- One of two upright cheeks that hold a small flight camera by its sides and let it tilt from 0 to 45° nose-up.
- Datum: y forward from the craft's centre, height from the floor plate's top face.
- Floor plate 2.5 thick, roof plate 2 thick, held 28 apart by posts. Both have slots 5.05 long and 2.55 wide for a 2 mm sheet, centred at y 39.5 and 63; the width lets the cheeks close on a camera 19 to 20 wide.
- Posts, 5 in diameter, stand in line with the cheek at y 31 and 71.5.
- Camera: 10 g, so 0.8 N at full thrust; pivot at y 62, height 14; M2 side screws, the lock screw 5 below the pivot when level.
- No rattle allowed; cheap; outdoors.
- Make 2,000 a year.

A 2 mm sheet of phenolic laminate, routed, is ample for 0.8 N. The cheek is 34.4 long, which fits the 35.5 between the posts.

Rattle is stopped by height. The shoulders are 28.15 apart in a gap of 28, so the roof plate clamps the cheek when it is screwed down. At 28.05 that would be too little: with 0.05 of error in the cut and 0.05 in the posts, the pinch could turn into a gap of 0.05, and the cheek would rattle. With the same errors, 28.15 leaves a pinch of 0.05 to 0.25. Four tabs, 5 long, locate it with 0.05 of play fore and aft and end 0.2 short of the plates' far faces. Sideways the slots leave 0.55, so that the cheeks can close on the camera; there its side screws and the clamped shoulders hold them, not the tabs. Round reliefs of 1.6 beside each tab let the shoulders seat flat, though the cutter is round.

The pivot hole is 2.2 for M2. An arc slot of radius 5 runs from straight below the pivot to 45° forward, so the lock screw can be tightened at any tilt. There is also a second short arc above, an upright slot behind the pivot, and a window toward the rear.

The model, in CadQuery:

```python
"""Camera plate, lying flat: x is the brief's y, y the height over the floor plate, and z runs through the sheet."""

import math

import cadquery as cq

ARM_T = 5.5
PLATE_T = 2.5
TOP_T = 2
CAMERA_PLATE_T = 2
SHORT_POST = 20
LONG_POST = SHORT_POST + ARM_T + PLATE_T
M2_CLEAR = 2.2
CAMERA_PLATE_SPAN, CAMERA_PLATE_R = (34.2, 68.6), 0.5
CAMERA_PINCH = 0.15  # the shoulders are this much higher than the posts, for the top plate to clamp them; more than the errors of cut and posts together
TABS = (39.5, 63)
TAB_L = 5
TAB_SHORT = 0.2
RELIEF_D = 1.6  # round reliefs for the cutter, cut into the shoulders, which leave the tabs' flanks whole
CAMERA_PIVOT = (62, LONG_POST / 2)
TILT_R, TILT = 5, (0, 45)  # the lower arc takes a lock screw through the camera's whole tilt
UPPER_ARC = (62, 92)  # degrees up from the nose
LIFT_SLOT_AT, LIFT_SLOT_L = 58, 11.5
CAMERA_WINDOW, CAMERA_WINDOW_R = [(45.5, 12.5), (41.5, 17.5), (36.5, 17.5), (36.5, 6), (40.5, 6)], 1.2


def polar(center, radius, angle):
    """The point at a radius and an angle in degrees from a center."""
    a = math.radians(angle)
    return center[0] + radius * math.cos(a), center[1] + radius * math.sin(a)


def arc_slot(center, radius, start, end, width):
    """A cutter for a round-ended slot along an arc."""
    inner, outer, middle = radius - width / 2, radius + width / 2, (start + end) / 2
    return (
        cq.Workplane("XY")
        .moveTo(*polar(center, outer, start))
        .threePointArc(polar(center, outer, middle), polar(center, outer, end))
        .threePointArc(polar(polar(center, radius, end), width / 2, end + 90), polar(center, inner, end))
        .threePointArc(polar(center, inner, middle), polar(center, inner, start))
        .threePointArc(polar(polar(center, radius, start), width / 2, start - 90), polar(center, outer, start))
        .close()
        .extrude(CAMERA_PLATE_T)
    )


(rear, front), height = CAMERA_PLATE_SPAN, LONG_POST + CAMERA_PINCH

# the outline runs forward along the lower shoulders and back along the upper ones
profile = cq.Workplane("XY").moveTo(rear, height)
for shoulder, sheet, way, first, last in ((0, PLATE_T, 1, rear, front), (height, TOP_T, -1, front, rear)):
    tip = shoulder - way * (sheet - TAB_SHORT)
    relief_top = shoulder + way * RELIEF_D / 2
    profile = profile.lineTo(first, shoulder)
    for y in TABS[::way]:
        near, far = y - way * TAB_L / 2, y + way * TAB_L / 2
        profile = (
            profile.lineTo(near - way * RELIEF_D, shoulder)
            .threePointArc((near - way * RELIEF_D / 2, relief_top), (near, shoulder))
            .lineTo(near, tip)
            .lineTo(far, tip)
            .lineTo(far, shoulder)
            .threePointArc((far + way * RELIEF_D / 2, relief_top), (far + way * RELIEF_D, shoulder))
        )
    profile = profile.lineTo(last, shoulder)

plate = (
    profile.close()
    .extrude(CAMERA_PLATE_T)
    .edges("|Z and (<X or >X or <Y or >Y)")
    .fillet(CAMERA_PLATE_R)
)

window = (
    cq.Workplane("XY")
    .polyline(CAMERA_WINDOW)
    .close()
    .extrude(CAMERA_PLATE_T)
    .edges("|Z")
    .fillet(CAMERA_WINDOW_R)
)
lift_slot = (
    cq.Workplane("XY")
    .center(LIFT_SLOT_AT, CAMERA_PIVOT[1])
    .slot2D(LIFT_SLOT_L, M2_CLEAR, 90)
    .extrude(CAMERA_PLATE_T)
)
pivot = cq.Workplane("XY").center(*CAMERA_PIVOT).circle(M2_CLEAR / 2).extrude(CAMERA_PLATE_T)
plate = plate.cut(window).cut(lift_slot).cut(pivot)

for start, end in (UPPER_ARC, [angle - 90 for angle in TILT]):
    plate = plate.cut(arc_slot(CAMERA_PIVOT, TILT_R, start, end, M2_CLEAR))

result = plate
```
